At the round ends of a garden pool this column hides seams in the wall and carries the leaning rim, with up to 400 N on it. From the ground at the wall line, its foot drops into a socket 31 mm high that is 131 mm wide at the wall, closes in at 12° a side and ends 114 mm out; its floor lies 3 mm up and rises 1° outward, the first 29 mm are kept free for the track, which reaches 12 mm out here, and a 14 mm wide spring leg in the nose catches 17 mm up, and again 8 mm higher. The wall curves away at 2,275 mm radius, with bolt ends standing 12 mm out of it 46 mm to one side, and no slot beside it may reach 8 mm; at the head, four 5.5 mm screws come down through a plate whose underside is at 1,307.5 mm, 72 mm to each side and 53 and 113 mm out, and a 3.8 mm trim band hooks on at 1,213 mm at the wall, from where its lower edge falls outward at 21°. Steel and column see -15 to +35 °C; 24,000 a year.

A hollow column open toward the wall can be moulded in one piece, drawn outward, and leaves room for the bolt ends. I choose polypropylene with 4 mm walls. The 12° flanks serve as draft.

Both flanks run to 3 mm from the wall line, from the socket up to 1,291 mm. With the wall's curve that leaves a slot just under 4 mm. Cut back to 29 mm at the head, as they are at the foot for the track, they would leave a gap of almost 30 mm, far over the 8 mm limit, and a finger can reach there from under the rim. The screw flange beside them would leave almost 17 mm if it started 15 mm out, so it starts at 3 mm too. At its corners, 92 mm to each side, the wall curves away by 92² / (2 × 2,275) = 1.9 mm, which leaves a slot of just under 5 mm. The column moves about 0.1 × 1.29 × 50 = 6.4 mm against the steel over the year, so the window in its nose is 13 mm high and lets the foot ride from one catch to the next.

The shaft is 146 mm wide and 145 mm deep. Above 1,213 mm the neck is 4 mm smaller all round, so that the trim band lies flush, with a window in each flank and one in front for its hooks and peg. A 4.4 mm flange at the top carries four 11 mm bosses for the screws. Five shallow grooves run up the shaft, and a notched web crosses the neck.

CAD program (FreeCAD, mm):

```python
"""Upright."""

import FreeCAD as App
import Part
from FreeCAD import Vector
from math import asin, cos, degrees, radians, sin, tan

DRAFT = 1
RAIL_H = 22
PLATE_H = 31
PLATE_FLOOR = 3
LATCH_W = 14
LATCH_NOSE = 5
LATCH_LIFT = 0.4
LATCH_Z = PLATE_FLOOR + RAIL_H + LATCH_LIFT
FOOT_LIFT = 8
FOOT, SHAFT, NECK, FLANK = (65, 114), (73, 145), (69, 141), 12
UPRIGHT_T, UPRIGHT_BACK, UPRIGHT_TOP, NOTCH = 4, 15, 1291, 29
LONG_BACK, HOOK_WINDOW = 3, (4, 11)  # a long flank runs on to a round bay's wall, and shuts fingers out
HEM_Z, HEM_SLANT, CROWN_Z, CROWN_SLANT = 61, 14, 1213, 21
PEG = (2.4, 7)
GROOVE_W, GROOVE_DEEP = 7, 2.2
GROOVES = [(119, 131), (57, 91)]  # distance from the wall at the ends and at mid-height
FLANGE = (92, 124)
FLANGE_T = 4.4
BOSS_D = 11
PILOT_D = 4.4
COLLAR_Z, COLLAR_Y, COLLAR_T, COLLAR_PLAY = 1250, -60, 2.8, 1.5
HEAD_Z, SHELL = 1282, 3.5
WING = 128
WING_TOP = 29
SCREW_Y = (-113, -53)
PLATE_SCREW_X = 72
TUBE_W = 50
TUBE_H = 75
SLEEVE_T = 2.66
SLEEVE_PLAY = 0.7
SLEEVE_W, SLEEVE_H = (size + 2 * (SLEEVE_PLAY + SLEEVE_T) for size in (TUBE_W, TUBE_H))
POST_BACK = 0.35
OUTSIDE = -200  # a y beyond the upright's nose


def closed(points):
    """A closed polygon."""
    return Part.makePolygon(points + points[:1])


def mirrored(shape):
    """The shape on the other side of the upright."""
    return shape.mirror(Vector(0, 0, 0), Vector(1, 0, 0))


def side_cut(points):
    """A prism across the whole upright, from its (y, z) outline."""
    outline = closed([Vector(-WING, y, z) for y, z in points])
    return Part.Face(outline).extrude(Vector(2 * WING, 0, 0))


def lean(height):
    return height * tan(radians(DRAFT))


def drafted(wide, high, length, y, z, draft=DRAFT):
    """A block centred on x = 0 and z, that starts at y and narrows towards the wall."""
    x, rise, slope = wide / 2, high / 2, length * tan(radians(draft))
    return Part.makeWedge(
        -x, y, z - rise, z - rise + slope, -x + slope,
        x, y + length, z + rise, z + rise - slope, x - slope,
    )


def nose_radius(half, reach):
    return (half * cos(radians(FLANK)) - reach * sin(radians(FLANK))) / (1 - sin(radians(FLANK)))


def dee(size, grow=0, back=-UPRIGHT_BACK, z=0):
    """The upright's outline: two flanks that close in on a round nose."""
    half, reach = size[0] + grow, size[1] + grow
    r = nose_radius(half, reach)
    x, y, rear = r * cos(radians(FLANK)), r - reach - r * sin(radians(FLANK)), half + back * tan(radians(FLANK))
    left, right = Vector(-x, y, z), Vector(x, y, z)
    nose = Part.Arc(left, Vector(0, -reach, z), right).toShape()
    flanks = Part.makePolygon([right, Vector(rear, back, z), Vector(-rear, back, z), left])
    return Part.Face(Part.Wire([nose] + flanks.Edges))


def slanted(z, angle, y):
    """The point at y on a plane through height z at the wall, that falls outward by an angle."""
    return (y, z + y * tan(radians(angle)))


def column(wall=0):
    """Foot, shaft and neck; with a wall, the room in them."""
    back = 0 if wall else -LONG_BACK
    hem = HEM_Z + wall / cos(radians(HEM_SLANT))
    crown = CROWN_Z - wall / cos(radians(CROWN_SLANT))
    between = side_cut([
        slanted(hem, -HEM_SLANT, 10),
        slanted(crown, CROWN_SLANT, 10),
        slanted(crown, CROWN_SLANT, OUTSIDE),
        slanted(hem, -HEM_SLANT, OUTSIDE),
    ])
    shaft = dee(SHAFT, -wall, back).extrude(Vector(0, 0, UPRIGHT_TOP)).common(between)
    foot = dee(FOOT, -wall, back).extrude(Vector(0, 0, 2 * HEM_Z))
    neck = dee(NECK, -wall, back, UPRIGHT_TOP).extrude(Vector(0, 0, 2 * (CROWN_Z - UPRIGHT_TOP)))
    return shaft.fuse(foot).fuse(neck)


def outward(length, angle):
    """A vector away from the wall, turned about Z."""
    return Vector(length * sin(radians(angle)), -length * cos(radians(angle)), 0)


def groove_section(depth, z):
    """A groove in the shaft's right side, so far from the wall. Its front edge runs out along the draw."""
    r = nose_radius(*SHAFT)
    facing = min(90 - degrees(asin(max(depth - SHAFT[1] + r, 0) / r)), 90 - FLANK)
    x = r * sin(radians(facing)) if facing < 90 - FLANK else SHAFT[0] - depth * tan(radians(FLANK))
    along = outward(GROOVE_W / 2, facing + 90)
    floor = Vector(x, -depth, z) - outward(GROOVE_DEEP, facing)
    front = floor - along + outward(20, -2 if facing else -30)
    return closed(
        [floor - along, floor + along, floor + along + outward(12, facing + 30), front + outward(10, facing), front]
    )


FOOT_NOTCH = [(0, 0), (0, PLATE_H + 1), (-NOTCH, PLATE_H), (-NOTCH, 0)]  # room for the track
SOLE = [slanted(PLATE_FLOOR - lean(NOTCH), -DRAFT, y) for y in (0, OUTSIDE)]
PLATE_SCREWS = [(side * PLATE_SCREW_X, y) for side in (-1, 1) for y in SCREW_Y]
PEG_Z = -NECK[1] * tan(radians(CROWN_SLANT))


def collar():
    """A web across the neck. Its notch fits the steel posts at the pool's straight sides; at the round ends it stays empty."""
    reach = POST_BACK + SLEEVE_H + COLLAR_PLAY
    web = drafted(2 * NECK[0], COLLAR_T, NECK[1] + COLLAR_Y, -NECK[1], COLLAR_Z, DRAFT / 2)
    notch = drafted(
        SLEEVE_W + 2 * COLLAR_PLAY, 4 * COLLAR_T - 2 * lean(reach), reach, -reach, COLLAR_Z, -DRAFT
    )
    return web.cut(notch)


def hook_section(grow=0):
    """The hook window's (y, z) outline, grown on all sides."""
    wide, high = HOOK_WINDOW
    rise = grow / cos(radians(CROWN_SLANT))
    front, rear = (slanted(CROWN_Z - rise, CROWN_SLANT, y) for y in (-UPRIGHT_BACK - grow, wide - UPRIGHT_BACK + grow))
    high += 2 * rise
    return [front, rear, (rear[0], rear[1] + high), (front[0], front[1] + high)]


def hook_window():
    """The opening in the right flank through which the crown's hook reaches the inside of the neck."""
    x = NECK[0] - 3 * UPRIGHT_T
    inner = closed([Vector(x, y, z) for y, z in hook_section()])
    outer = closed([Vector(x + WING, y, z) for y, z in hook_section(lean(WING))])
    return Part.makeLoft([inner, outer], True, True)


def front_window(reach, z, wide, high):
    """An opening in the nose, with its low side at z."""
    return drafted(wide, high, 2 * UPRIGHT_T, -reach - 1, z + high / 2)


def make_upright():
    heights = (HEM_Z, (HEM_Z + CROWN_Z) / 2, CROWN_Z)
    boss = HEAD_Z + WING_TOP - SHELL - UPRIGHT_TOP

    body = column()
    body = body.cut(Part.Face(groove_section(SHAFT[1], HEM_Z)).extrude(Vector(0, 0, CROWN_Z)))
    for ends, middle in GROOVES:
        sections = [groove_section(depth, z) for z, depth in zip(heights, (ends, middle, ends))]
        groove = Part.makeLoft(sections, True, False, False, 8)
        body = body.cut(groove).cut(mirrored(groove))

    flange = Part.makeWedge(  # screw flange, which starts as near to the wall as the flanks
        4 - FLANGE[0], -FLANGE[1], UPRIGHT_TOP - FLANGE_T + 1, UPRIGHT_TOP - FLANGE_T, -FLANGE[0],
        FLANGE[0] - 4, -LONG_BACK, UPRIGHT_TOP, UPRIGHT_TOP, FLANGE[0],
    )
    body = body.fuse(flange).cut(column(UPRIGHT_T).cut(collar()))

    screws = [Vector(x, y, UPRIGHT_TOP) for x, y in PLATE_SCREWS]
    for place in screws:
        body = body.fuse(Part.makeCone(BOSS_D / 2, BOSS_D / 2 - lean(boss), boss, place))
    for place in screws:
        body = body.cut(Part.makeCone(PILOT_D / 2 - 0.1, PILOT_D / 2 + 0.1, boss, place))

    body = body.cut(side_cut(SOLE + [(OUTSIDE, -10), (0, -10)]))
    body = body.cut(side_cut(FOOT_NOTCH))

    window = hook_window()
    body = body.cut(window).cut(mirrored(window))
    # window for the bottom plate's latch
    body = body.cut(front_window(FOOT[1], LATCH_Z - FOOT_LIFT, LATCH_W + 2, FOOT_LIFT + LATCH_NOSE))
    # and one for the crown's peg
    body = body.cut(front_window(NECK[1], CROWN_Z + PEG_Z - 0.3, PEG[0] + 0.8, PEG[1] + 0.8))
    return body.removeSplitter()


result = make_upright()
Part.show(result)
```
